Design the open-topped body of a robot's control cabinet. Datum: middle of its rear bottom edge; x along, y rearward, z up.

It rests on two brackets with M6 threads at x = ±630, y = -195 and -35. Inside lies a 1,290 x 270 x 6 mounting plate; units and plugs reach z = 95, wires 162. With them it weighs 28 kg. A cable trough stands 5 behind, with a 140 x 24 window at x = -230, z = 130.

Cut-outs for bought units:
- two cable entries, 134 x 20, one at the window, one at the left front
- mains inlet 36 x 28 and press socket 74 x 48, standing 30 proud, at the right front
- main switch, 26 square, in front
- two 80 mm fans, 72 bore, for a draught from end to end
- M5 earth stud, pressed into the floor at x = 690, y = -190; its ring terminal must lie on bare metal

A lid with a 3 mm foam seal under its top, at z = 165 to 168, closes it and is screwed from the sides at z = 125. Dusty hall; 300 a year.

At 300 a year a folded tray needs no tool, so it is 2 mm 5052-H32, laser-cut and bent, with its corners welded shut against dust, then powder coated.

It measures 1,580 x 375. The walls are 166 high: above the highest wires, and 1 mm into the lid's foam. Both front corners are cut off at 45 degrees, which gives faces 233 wide. The left one takes a cable entry, the right one the mains inlet and the press socket side by side. The corner is 117 deep in its middle and still 33 at the outer ends of the housings, so housings that stand 30 proud stay within the tray's rectangle.

The thin floor doesn't carry the units alone. The four M6 screws pass through mounting plate and floor into the brackets, and there the 6 mm plate spreads the load. Between the brackets it spans 1,260, and by itself it would sag about 11 under its own 5.6 kg and the units' 8.7 kg. So it lies on the floor, and the tray's 166 high walls carry both as beams. Fans sit in opposite end walls. Four 6 mm holes take rivet nuts for the lid, because 2 mm sheet is too thin for a lasting M4 thread. A 5 mm hole in the floor takes the earth stud. Both faces are masked 15 across round it before coating, because powder would insulate the ring terminal from the tray.

CAD program (FreeCAD, mm):

```python
"""Cabinet tray."""

import FreeCAD as App
import Part
from FreeCAD import Vector

X, Y, Z = Vector(1, 0, 0), Vector(0, 1, 0), Vector(0, 0, 1)
CLEARANCE = {3: 3.4, 4: 4.5, 5: 5.5, 6: 6.6, 8: 9, 12: 13.5, 16: 17.5}
SHEET, CORNER_GAP = 2, 0.1
RIVET_NUT_HOLE = 6
OUTRIGGERS_X = (215, 1475)
CABINET_AT = Vector(873, -265, -240)
CABINET_L = 1580
CABINET_D = 375
CABINET_H = 170
CABINET_CUT = 165
FAN_HOLES = 71.5
FAN_WAY = 72
INLET_CUT = (36, 28)
SOCKET_CUT = (74, 48)
SOCKET_HOLES = (92, 42)
REAR_ENTRY_X, REAR_ENTRY_Z, SIDE_ENTRY_Z = -230, 130, 48


def grid(xs, ys):
    """All points of these coordinates."""
    return [Vector(x, y, 0) for x in xs for y in ys]


def both(offset):
    return -offset, offset


def frame(origin, x_dir, z_dir):
    return App.Placement(Vector(*origin), App.Rotation(x_dir, z_dir.cross(x_dir), z_dir, "ZXY"))


CUT_X, CUT_Y = (CABINET_L - CABINET_CUT) / 2, CABINET_CUT / 2 - CABINET_D
SIDE_ENTRY = frame((-CUT_X, CUT_Y, SIDE_ENTRY_Z), X - Y, -X - Y)
REAR_ENTRY = frame((REAR_ENTRY_X, 0, REAR_ENTRY_Z), -X, Y)
MAINS_INLET, PRESS_SOCKET = [frame((CUT_X, CUT_Y, SIDE_ENTRY_Z), X + Y, X - Y) * App.Placement(Vector(x, 0, 0), App.Rotation())
                             for x in (-62, 40)]
MAIN_SWITCH = frame((-555, -CABINET_D, 52), X, -Y)
FANS = [frame((side * CABINET_L / 2, -105, SIDE_ENTRY_Z), Y * side, X * side) for side in (1, -1)]  # one blows out, the other in
FLOOR = frame((0, 0, SHEET), X, Z)
TRAY_EARTH = frame((690, -190, SHEET), X, Z)
CABINET_SCREWS = [Vector(x + 28 - CABINET_AT.x, y - CABINET_AT.y, 0) for x in OUTRIGGERS_X for y in (-460, -300)]
ENTRY_SCREWS = grid(both(76), [0])
FAN_SCREWS = grid(both(FAN_HOLES / 2), both(FAN_HOLES / 2))
SWITCH_SCREWS, INLET_SCREWS = [grid(both(x), [0]) for x in (19, 26)]
SOCKET_SCREWS = grid(both(SOCKET_HOLES[0] / 2), both(SOCKET_HOLES[1] / 2))
LID_SCREWS = [frame((x, -CABINET_D, 125), X, -Y) for x in both(595)]
LID_SCREWS += [frame((side * CABINET_L / 2, -40, 125), Y * side, X * side) for side in (-1, 1)]


def holes(place, points, d):
    """Cutters through a sheet whose face lies in the XY plane of this place."""
    return [Part.makeCylinder(d / 2, 3 * SHEET, p - Z * (2 * SHEET)).transformed(place.toMatrix()) for p in points]


def window(place, width, height):
    """A cutter for a rectangular opening with rounded corners."""
    box = Part.makeBox(width, height, 3 * SHEET, Vector(-width / 2, -height / 2, -2 * SHEET))
    corners = [e for e in box.Edges if abs(e.Vertexes[0].Z - e.Vertexes[1].Z) > SHEET]
    return box.makeFillet(3, corners).transformed(place.toMatrix())


def prism(points, way):
    return Part.Face(Part.makePolygon([*points, points[0]])).extrude(way)


def beside(points, distance):
    """The closed line that runs at a distance to the left of these points."""
    normals = [Z.cross(b - a).normalize() for a, b in zip(points, [*points[1:], points[0]])]
    return [p + (m + n) * (distance / (1 + m.dot(n))) for p, m, n in zip(points, [normals[-1], *normals], normals)]


def flange(a, b, height, t):
    """A square bend and the foot of its wall, from the edge a to b of a level sheet that lies left of it."""
    out = (b - a).cross(Z).normalize()
    slant = 0.5 ** 0.5

    def at(u, v):
        return a + out * u + Z * v

    def bend(radius):
        return Part.Arc(at(0, 2 * t - radius), at(radius * slant, 2 * t - radius * slant), at(radius, 2 * t)).toShape()

    section = Part.Wire([
        bend(2 * t),
        Part.makeLine(at(2 * t, 2 * t), at(2 * t, height)),
        Part.makeLine(at(2 * t, height), at(t, height)),
        Part.makeLine(at(t, height), at(t, 2 * t)),
        bend(t),
        Part.makeLine(at(0, t), at(0, 0)),
    ])
    return Part.Face(section).extrude(b - a)


def pan(outline, height, t):
    """A level sheet with a wall along each edge of its outline. The walls meet at the corners, which are welded shut; the welds are left off"""
    floor, inside = beside(outline, 2 * t), beside(outline, t)
    pieces = []
    for i in range(len(outline)):
        a, b = floor[i - 1], floor[i]
        first, last = inside[i - 1], inside[i]
        along = (b - a).normalize()
        pieces.append(flange(a + along * (t / 4), b - along * (t / 4), 2.5 * t, t))
        out = along.cross(Z) * t
        foot = Z * (2.5 * t)
        start, end = first + along * CORNER_GAP + foot, last - along * CORNER_GAP + foot
        pieces.append(prism([start, start + out, end + out, end], Z * (height - 2.5 * t)))
    return prism(floor, Z * t).multiFuse(pieces).removeSplitter()


def cabinet_outline():
    half = CABINET_L / 2
    return [Vector(-half, 0, 0), Vector(-half, CABINET_CUT - CABINET_D, 0), Vector(CABINET_CUT - half, -CABINET_D, 0),
            Vector(half - CABINET_CUT, -CABINET_D, 0), Vector(half, CABINET_CUT - CABINET_D, 0), Vector(half, 0, 0)]


tray = pan(cabinet_outline(), CABINET_H - 2 * SHEET, SHEET)
cutters = []
for place, width, height, screws in ((SIDE_ENTRY, 134, 20, ENTRY_SCREWS), (REAR_ENTRY, 134, 20, ENTRY_SCREWS), (MAINS_INLET, *INLET_CUT, INLET_SCREWS),
                                     (PRESS_SOCKET, *SOCKET_CUT, SOCKET_SCREWS), (MAIN_SWITCH, 26, 26, SWITCH_SCREWS)):
    cutters.append(window(place, width, height))
    cutters += holes(place, screws, CLEARANCE[4])
for place in FANS:
    cutters += holes(place, [Vector()], FAN_WAY)
    cutters += holes(place, FAN_SCREWS, CLEARANCE[4])
cutters += holes(FLOOR, CABINET_SCREWS, CLEARANCE[6])
for place in LID_SCREWS:
    cutters += holes(place, [Vector()], RIVET_NUT_HOLE)
cutters += holes(TRAY_EARTH, [Vector()], 5)

result = tray.cut(cutters)
Part.show(result)
```
